This part closes the rear and flanks of a robotic mower's upper body and carries its other covers; x runs forward from the rear axle, y left, z up from the ground. Chassis screws rise at (-80, ±120, 145), (172, ±151, 160) and (240, ±153, 160); wheel arches fasten at (70, ±160) and (82, ±161.8), a rear cover at (-70, ±36) and (112, ±85), a keypad cover at (196, ±76) and (244, ±76) on z 196, and a hood at (298, ±62) on z 178; tyres start at y ±181, axle housings of 70 x 59 mm centre on z 110, a rain sensor hangs at (218, 181), and a charging holder, 118 x 22 mm, sits at (249, -189, 154), screws at x 196.2 and 276.2, contacts at 212 and 292. Sun and rain reach it, a snagged holder pulls with 130 N, and 20,000 are made yearly.

Years of sun point to ASA, and the many seats in one piece to injection moulding. The wall is 3 mm thick, or 4.2 mm in the raised panels beside the wheels, and the shell opens downward, so one core forms the inside.

Beside the wheels the flanks come down to 82 mm and stay more than 5 mm from the tyres. A slot in each, open at the foot, lets the shell be lowered over the fitted axle housings.

The chassis screws bite into bosses. At the rear the foot is cut at z 146, 1 mm above their seats, and the corner of that cut lies at x -86, 1.75 mm behind the two rear boss faces. With the corner at x -80, the cut would take 1 mm off the rear half of each, so only their front halves would sit on the chassis and the screws would pull them askew. For the other covers there are clearance holes, since their screws come from below and no heads show outside. A large opening under the covers lets leads through.

The charging holder's seat leans by the mould's draft of 1.5°, and a slide makes the holes behind it. If the holder snags, two 2.9 mm screws share 130 N: 65 / (2.9 x 3) = 7.5 MPa on the wall.

The part in CadQuery (millimetres):

```python
"""Top shell."""

import math
import cadquery as cq

WALL = 3
DRAFT = 1.5
PIN_DRAFT = 0.6
BOSS_D, PILOT_D, CLEAR_D = 8.5, 3.3, 4.6  # for 4.2 thread-forming screws
SMALL_CLEAR_D = 3.3
FAR = 600
RIM_Z = 145
SEAM_Z, SHELF_Z, SHELL_REAR, SHELL_FRONT = 196, 178, -95, 316
SHELL_TOP = [(-130, 163), (-55, 163), (95, 192), (155, 212), (183, SEAM_Z), (400, SEAM_Z)]
SHELL_SECTION_HALF = [(109, 225), (162, 181, 30), (175, 166, 30), (188, 147, 25), (191, 134, 25), (192.5, 60)]
SHELL_HALF = [(SHELL_REAR - 2, 124, 10), (-68, 174.5, 10), (128, 174.5, 10), (148, 197, 6), (300, 197, 60), (400, 174)]
SHELL_FOOT = [(-FAR, 146), (-86, 146), (-62, 82), (-42, 82), (-36, 143, 8), (36, 143, 8), (42, 82), (134, 82, 3), (138, 122, 10), (350, 122, 8), (358, 141), (FAR, 141)]
SHELL_MOUTH = [(SHELL_FRONT - 2, 235), (SHELL_FRONT, 169, 4), (356, 140), (FAR, 140), (FAR, 235)]  # under the hood
SIDE_PANEL = [(46, 70), (48, 160), (95, 157), (127, 146, 2), (128.5, 70)]
GATE_BOSS_AT = (171, 60)  # under the centre cover
WINDOW_HALF = [(-45, 72, 8), (132, 72, 4), (143, 49, 4), (262, 49, 8)]
SEAT_HEIGHTS = (172, 170.5, 192)  # of the screws for an arch and for the rear cover's front
SHELL_SCREWS_HALF = [(-80, 120, RIM_Z), (172, 151, 160), (240, 153, 160)]
DOCK_X, DOCK_Z, DOCK_FACE, DOCK_L, DOCK_H, CONTACT_PITCH = 249, 154, 189, 118, 22, 80
CONTACT_SHIFT = 3
DOCK_SCREW_X = -12.8
HOOD_WALL = 2.8
HOOD_EDGE_HALF = [(0, 181), (133, 181), (140, 173, 6), (160, 165, 10), (288, 165, 4), (305, 143, 1), (279, 44, 8), (278, 0)]
RAIN_AT = (218, 181)
RAIN_SIZE = (24, 20)
RAIN_FLOOR = 155
HOOD_SCREWS_HALF = [(298, 62, SHELF_Z), (398, 50, RIM_Z)]
COVER_SCREWS_HALF = [(196, 76), (244, 76)]
REAR_SCREWS_HALF, REAR_TOWER_Z = [(-70, 36), (112, 85)], 174
ARCH_SCREWS = [(70, 160), (82, 161.8)]


def mirrored(half):
    """A whole plan from its left half."""
    return [*half, *[(x, -y, *rest) for x, y, *rest in reversed(half) if y]]


def rectangle(x, y, size, r=0):
    return [(x + i * size[0] / 2, y + j * size[1] / 2, r) for i, j in ((-1, -1), (1, -1), (1, 1), (-1, 1))]


def inset(corners, d):
    """The corners of the outline that runs d further in."""
    spots = [cq.Vector(c[0], c[1]) for c in corners]
    hand = math.copysign(1, sum(a.cross(b).z for a, b in zip(spots, spots[1:] + spots[:1])))
    moved = []
    for before, spot, after, corner in zip(spots[-1:] + spots, spots, spots[1:] + spots[:1], corners):
        u, v = (spot - before).normalized(), (after - spot).normalized()
        new = spot + cq.Vector(-u.y - v.y, u.x + v.x) * (hand * d / (1 + u.dot(v)))
        r = corner[2] if len(corner) > 2 else 0
        moved.append((new.x, new.y, r and max(r - math.copysign(1, hand * u.cross(v).z) * d, 0.4)))
    return moved


def outline(corners, d=0, height=0, plane="XY"):
    """A closed wire of lines and corner arcs."""
    corners = inset(corners, d)
    spots, runs = [cq.Vector(x, y) for x, y, _ in corners], []
    for before, spot, after, (_, _, r) in zip(spots[-1:] + spots, spots, spots[1:] + spots[:1], corners):
        u, v = (before - spot).normalized(), (after - spot).normalized()
        half = u.getAngle(v) / 2
        reach = r and min(r / math.tan(half), 0.49 * (before - spot).Length, 0.49 * (after - spot).Length)
        runs.append([spot + u * reach, spot + (u + v).normalized() * (reach * (1 - math.sin(half)) / math.cos(half)), spot + v * reach] if r else [spot])
    wire = cq.Workplane(plane).workplane(offset=height).moveTo(runs[0][0].x, runs[0][0].y)
    for i, run in enumerate(runs):
        if i:
            wire = wire.lineTo(run[0].x, run[0].y)
        if len(run) > 1:
            wire = wire.threePointArc(run[1], run[2])
    return wire.close()


def pad(corners, start, end, d=0, draft=DRAFT, plane="XY"):
    """The outline, d further in, drawn from start to end; it narrows toward the end by the draft."""
    first = outline(corners, d, start, plane)
    if not draft:
        return first.extrude(end - start)
    lean = abs(end - start) * math.tan(math.radians(draft))
    last = outline(corners, d + lean, end, plane)
    return cq.Workplane(obj=cq.Solid.makeLoft([first.val(), last.val()], True))


def across(corners, d=0, y0=-FAR, y1=FAR):
    """A side profile (x, z), drawn across the mower."""
    return pad(corners, -y0, -y1, d, 0, "XZ")


def below(line, d=0):
    """All that lies under a line of the side view."""
    return across([*line, (line[-1][0], -FAR), (line[0][0], -FAR)], d)


def peg(x, y, start, end, d, draft=PIN_DRAFT):
    """A round boss or hole, d across at its start; a positive draft narrows it toward the end."""
    length = abs(end - start)
    way = cq.Vector(0, 0, math.copysign(1, end - start))
    return cq.Solid.makeCone(d / 2, d / 2 - length * math.tan(math.radians(draft)), length, cq.Vector(x, y, start), way)


def boss(x, y, face, root, d=BOSS_D):
    """A screw boss, d across at its face and wider toward its root."""
    return peg(x, y, face, root, d, -PIN_DRAFT)


def cored(x, y, mouth, floor, d=PILOT_D):
    """A deep hole that a drafted pin forms; it is d across a screw's length down."""
    return peg(x, y, mouth, floor, d + 0.15, 0.55)


def within(body, solids):
    """The parts of these solids that lie in the body."""
    return body.intersect(cq.Compound.makeCompound(solids))


def shell_body(d=0):
    section = mirrored_section = [*SHELL_SECTION_HALF, *[(-y, z, *r) for y, z, *r in reversed(SHELL_SECTION_HALF)]]
    recess = mirrored([(x - 1, y) for x, y, *_ in HOOD_EDGE_HALF[:3:-1]] + [(287, 230), (FAR, 230)])
    body = (
        pad(mirrored(SHELL_HALF), 70, 230, d)
        .intersect(pad(section, -FAR, FAR, d, 0, "YZ"))
        .union(pad(rectangle(DOCK_X, -DOCK_FACE + 20, (DOCK_L + 4, 41.6), 4), 124, DOCK_Z + DOCK_H / 2 + 1.5 - d, d))  # seat of the contact holder
        .intersect(below(SHELL_TOP, d))
        .cut(pad(recess, 230, SHELF_Z - d, -d - 1))  # shelf under the hood
    )
    for x, y in mirrored(REAR_SCREWS_HALF[:1]):
        body = body.union(boss(x, y, REAR_TOWER_Z - d, 155, 15.5 - 2 * d))
    return body.union(boss(*GATE_BOSS_AT, SHELL_TOP[3][1] - d, SEAM_Z - 5, 10 - 2 * d))


def shell_parting():
    return below(SHELL_FOOT)


def make_top_shell():
    seats = [(x, y, z) for (x, y), z in zip([*ARCH_SCREWS, REAR_SCREWS_HALF[1]], SEAT_HEIGHTS)]
    panel = pad(rectangle(60, 0, (200, 2 * SHELL_HALF[1][1] + 2.4)), 70, 165).intersect(across(SIDE_PANEL, 0, 168, 180))
    inside = shell_body(WALL)
    bosses = [boss(x, y, z, 205) for x, y, z in mirrored(SHELL_SCREWS_HALF)] + [boss(x, y, z, 205, 9) for x, y, z in mirrored(seats)]
    pilots = [cored(x, y, z, 200) for x, y, z in mirrored(SHELL_SCREWS_HALF)]
    screws = [*seats, REAR_SCREWS_HALF[0], *COVER_SCREWS_HALF, HOOD_SCREWS_HALF[0]]
    return (
        shell_body()
        .union(panel)
        .union(panel.mirror("XZ"))
        .cut(inside)
        .union(within(shell_body(WALL - 0.3), bosses))
        .cut(within(inside, pilots))
        .cut(shell_parting())
        .cut(across(SHELL_MOUTH))
        .cut(pad(mirrored(WINDOW_HALF), 230, 155, -2))
        .cut(pad(rectangle(*RAIN_AT, RAIN_SIZE, 9), 190, RAIN_FLOOR - 16, -HOOD_WALL - 2.5))
        .cut(cq.Compound.makeCompound([cored(x, y, 215, 165, CLEAR_D + 0.6) for x, y, *_ in mirrored(screws)]))
        .cut(dock_holes())
    )


def dock_holes():
    """The openings for the contact tails and the holder's screws."""
    start = DOCK_FACE - WALL - 1
    return (
        cq.Workplane("XZ")
        .workplane(offset=start)
        .pushPoints([(x, DOCK_Z) for x in contact_places()])
        .circle(10 / 2)
        .extrude(200 - start)
        .pushPoints([(DOCK_X + x, DOCK_Z) for x in dock_screws()])
        .circle(SMALL_CLEAR_D / 2)
        .extrude(200 - start)
    )


def contact_places():
    return [DOCK_X + s * CONTACT_PITCH / 2 + CONTACT_SHIFT for s in (-1, 1)]


def dock_screws():
    return [s * CONTACT_PITCH / 2 + DOCK_SCREW_X for s in (-1, 1)]


result = make_top_shell()
```
